This is the visible front of a standing robot's right shin, between foot and thigh shells; 100 a year. Heights count from the top of the base. A fixed steel post, 32 mm in diameter, runs up the middle. The matching rear half meets this part on the plane through the post's axis, and its M3 screws come from behind, 22 mm to each side of the post, at 134 and 385 mm. The foot ends at 120 mm, where the leg is 58 mm wide and reaches 33 mm ahead of the axis. The foot's own rim is wider there: 65 mm, and 37 mm ahead. The thigh begins at 412 mm, 98 mm wide and 50 mm ahead. Two dark trim panels lie 1.1 mm deep in the surface: one faces 40° outward, from 146 to 409 mm, the other 60° inward, from 268 to 409 mm. No screws may show in front. It carries only knocks from visitors' shoes and bags.

A free-form skin with bosses inside, at a hundred a year, suits sintered nylon: no mould, and undercuts cost nothing. It is painted afterwards.

The wall is 3 mm. The panels' recesses are 1.2 mm deep, which leaves 1.8 mm behind them and 0.1 mm for glue. The outward panel wraps far round the leg, so its recess has walls that fan outward. Straight walls would leave a feather edge on the curved skin.

At 134 and 385 mm a thin rib carries a half-round saddle that bears on the post, so a knock goes into steel and the shell does not rattle. Beside each saddle stand two 9 mm posts with holes for M3 heat-set inserts. The screws arrive from the rear half, and the front stays clean.

Each edge stops 0.2 mm short of its neighbour's line, which makes an even 0.4 mm seam to the thigh and the rear half. At the ankle the foot's rim stands 3 to 4 mm outside this skin, so there the 0.4 mm is a gap in height only, above a visible ledge. The foot's wall is 3 mm thick, so in front a slot about 1 mm wide also opens down into the foot.

CAD program (CadQuery, mm):

```python
"""Right shin front. The origin is on top of the base, midway between the legs: the post's axis stands at x = -78, and the front looks along -y.
The left shin is drawn first, and mirrored."""

import math
import cadquery as cq

BOTH = (1, -1)
FAR = 400  # beyond any shell
LEG_X = 78
INSERT_D, INSERT_L = 4, 6  # M3 heat-set
TUBE_D = 32
WALL = 3
SEAM = 0.2
RECESS = 1.2
INSET_GAP = 0.3
SPLAY = 50  # the walls of a recess that wraps round a shell fan out from an upright line so far behind the seam, and leave no feather edge
POST_D = 9
POST_GRIP = 4
# Rows are (z, x0, x1, y0, y1, n): n is 2 for an ellipse and grows with the fullness of the section.
LEG_ROWS = ((105, 49, 107, -33, 35, 2.2), (150, 48, 106, -33, 36, 2.2), (200, 45, 109, -35, 42, 2.2), (260, 40, 115, -39, 51, 2.2), (305, 35, 122, -43, 59, 2.2),
            (355, 30, 129, -46, 64, 2.2), (400, 29, 128, -49, 60, 2.2), (440, 28, 123, -54, 53, 2.3), (490, 27, 120, -59, 49, 2.4), (550, 27, 121, -59, 51, 2.4),
            (610, 27, 127, -62, 56, 2.2), (660, 26, 137, -66, 62, 2.1), (705, 23, 149, -70, 69, 2), (750, 21, 159, -74, 77, 2), (786, 19, 164, -76, 85, 2),
            (820, 13, 166, -77, 96, 2))
STEP = 18  # between sections
COUNT = 24  # points round a section
ANKLE_Z = 120
KNEE_Z = 412
SHIN_SADDLES = (134, 385)
SADDLE_X = 22
SADDLE_H = 10
SHIN_PANEL, SHIN_PANEL_TURN = ((20.5, 409, 0), (1.5, 385), (-23, 282), (-24, 223), (-15, 161), (7.5, 146, 0), (13.5, 160, 0), (17.5, 252), (20.5, 323)), 40
CALF_PANEL, CALF_PANEL_TURN = ((-17, 409, 0), (6, 409, 0), (22, 365), (12, 315), (-12, 268, 0), (-18, 340)), -60


def even(rows, step):
    """Rows at even steps, on curves that pass through the given ones and never overshoot them."""
    spans = [math.hypot(b[0] - a[0], max(abs(v - u) for u, v in zip(a[1:5], b[1:5])) / 2) for a, b in zip(rows, rows[1:])]
    rates = [[(v - u) / h for u, v in zip(a, b)] for a, b, h in zip(rows, rows[1:], spans)]
    slopes = [rates[0], *([2 * p * q / (p + q) if p * q > 0 else 0 for p, q in zip(a, b)] for a, b in zip(rates, rates[1:])), rates[-1]]
    out, count = [], max(round(sum(spans) / step), 4)
    for i in range(count + 1):
        s, k = i * sum(spans) / count, 0
        while k < len(spans) - 1 and s > spans[k]:
            s, k = s - spans[k], k + 1
        t, h = s / spans[k], spans[k]
        out.append(tuple((1 + 2 * t) * (1 - t) ** 2 * a + t * (1 - t) ** 2 * h * p + t * t * (3 - 2 * t) * b + t * t * (t - 1) * h * q
                         for a, b, p, q in zip(rows[k], rows[k + 1], slopes[k], slopes[k + 1])))
    return out


def ring(row):
    """The points of one section, starting behind."""
    z, x0, x1, y0, y1, n = row
    for k in range(COUNT):
        t = math.tau * (k + 0.5) / COUNT - math.pi
        r = (abs(math.sin(t)) ** n + abs(math.cos(t)) ** n) ** (-1 / n)
        yield cq.Vector((x0 + x1 + (x1 - x0) * r * math.sin(t)) / 2, (y0 + y1 - (y1 - y0) * r * math.cos(t)) / 2, z)


def hull(depth=0):
    """The solid of the leg, or what lies deeper than depth under its skin."""
    grid, wires = [list(ring(row)) for row in even(LEG_ROWS, STEP)], []
    for k, points in enumerate(grid):
        below, above = grid[max(k - 1, 0)], grid[min(k + 1, len(grid) - 1)]
        normals = [(points[(i + 1) % COUNT] - points[i - 1]).cross(above[i] - below[i]).normalized() for i in range(COUNT)]
        rise = sum(n.z for n in normals) / COUNT
        sunk = [p - (cq.Vector(n.x, n.y, 0).normalized() * min((1 - rise * n.z) / math.hypot(n.x, n.y), 3) + cq.Vector(0, 0, rise)) * depth
                for p, n in zip(points, normals)]
        wires.append(cq.Wire.assembleEdges([cq.Edge.makeSpline(sunk, periodic=True, parameters=list(range(COUNT + 1)))]))
    return cq.Solid.makeLoft(wires)


def winding(points):
    return math.copysign(1, sum(a[0] * b[1] - a[1] * b[0] for a, b in zip(points, (*points[1:], points[0]))))


def grown(points, grow):
    """The corners of a polygon in (x, z) whose sides have moved outward."""
    spots, up = [cq.Vector(p[0], 0, p[1]) for p in points], cq.Vector(0, -winding(points), 0)
    for a, p, b in zip(spots[-1:] + spots, spots, spots[1:] + spots[:1]):
        m, n = (p - a).normalized().cross(up), (b - p).normalized().cross(up)
        yield p + (m + n) * (grow / (1 + m.dot(n)))


def flowing(points, grow=0):
    """A wire inside a control polygon: it flows past the points (x, z) and runs into the corners (x, z, 0)."""
    spots, edges = list(grown(points, grow)), []
    for k, p in enumerate(spots):
        before, after = k - 1, (k + 1) % len(spots)
        start, end = (spots[i] if len(points[i]) > 2 else (spots[i] + p) * 0.5 for i in (before, after))
        if len(points[k]) == 2:
            edges.append(cq.Edge.makeBezier([start, p, end]))
        elif len(points[after]) > 2:
            edges.append(cq.Edge.makeLine(p, end))
    return cq.Wire.assembleEdges(edges)


def along_y(wire):
    """A prism from a wire drawn in (x, z), out through the front."""
    return cq.Solid.extrudeLinear(wire, [], cq.Vector(0, -FAR, 0))


def splayed(wire):
    """From a wire drawn in (x, z) on the seam, out through the front; it widens in x as it goes."""
    sections = [wire.transformGeometry(cq.Matrix([[k, 0, 0, 0], [0, 1, 0, (1 - k) * SPLAY], [0, 0, 1, 0]])) for k in (1, 3)]
    return cq.Solid.makeLoft(sections, True)


def leg_prism(points, turn, grow=0, outward=along_y):
    return outward(flowing(points, grow)).moved(cq.Location(cq.Vector(LEG_X, 0, 0), cq.Vector(0, 0, 1), turn))


centres = [(LEG_X, 0, z) for z in SHIN_SADDLES]
screws = [(LEG_X + s * SADDLE_X, z) for z in SHIN_SADDLES for s in BOTH]

# The shell sits on the leg tube by saddles, and is screwed to the back half.
ribs = cq.Workplane("XZ").pushPoints([(LEG_X, z) for z in SHIN_SADDLES]).rect(2 * SADDLE_X, 2.4).extrude(FAR)
saddles = cq.Workplane("XY").pushPoints(centres).cylinder(SADDLE_H, TUBE_D / 2 + POST_GRIP)
posts = cq.Workplane("XZ").pushPoints(screws).circle(POST_D / 2).extrude(FAR)
hollow = cq.Workplane(obj=hull(WALL)).cut(ribs.union(saddles).union(posts), clean=False)

extent = (
    cq.Workplane("XZ", origin=(0, -SEAM, 0))
    .moveTo(0, (ANKLE_Z + KNEE_Z) / 2)
    .rect(2 * FAR, KNEE_Z - ANKLE_Z - 2 * SEAM)
    .extrude(FAR)
)
shell = cq.Workplane(obj=hull()).intersect(extent, clean=False).cut(hollow, clean=False)

# recesses
core = hull(RECESS)
for mark in (leg_prism(SHIN_PANEL, SHIN_PANEL_TURN, INSET_GAP, splayed), leg_prism(CALF_PANEL, CALF_PANEL_TURN, INSET_GAP)):
    shell = shell.cut(cq.Workplane(obj=mark.cut(core)), clean=False)

tube = cq.Workplane("XY").pushPoints(centres).cylinder(2 * SADDLE_H, TUBE_D / 2)
inserts = cq.Workplane("XZ", origin=(0, 1 - SEAM, 0)).pushPoints(screws).circle(INSERT_D / 2).extrude(INSERT_L + 3)
shell = shell.cut(tube, clean=False).cut(inserts, clean=False)

result = shell.mirror("YZ").clean()
```
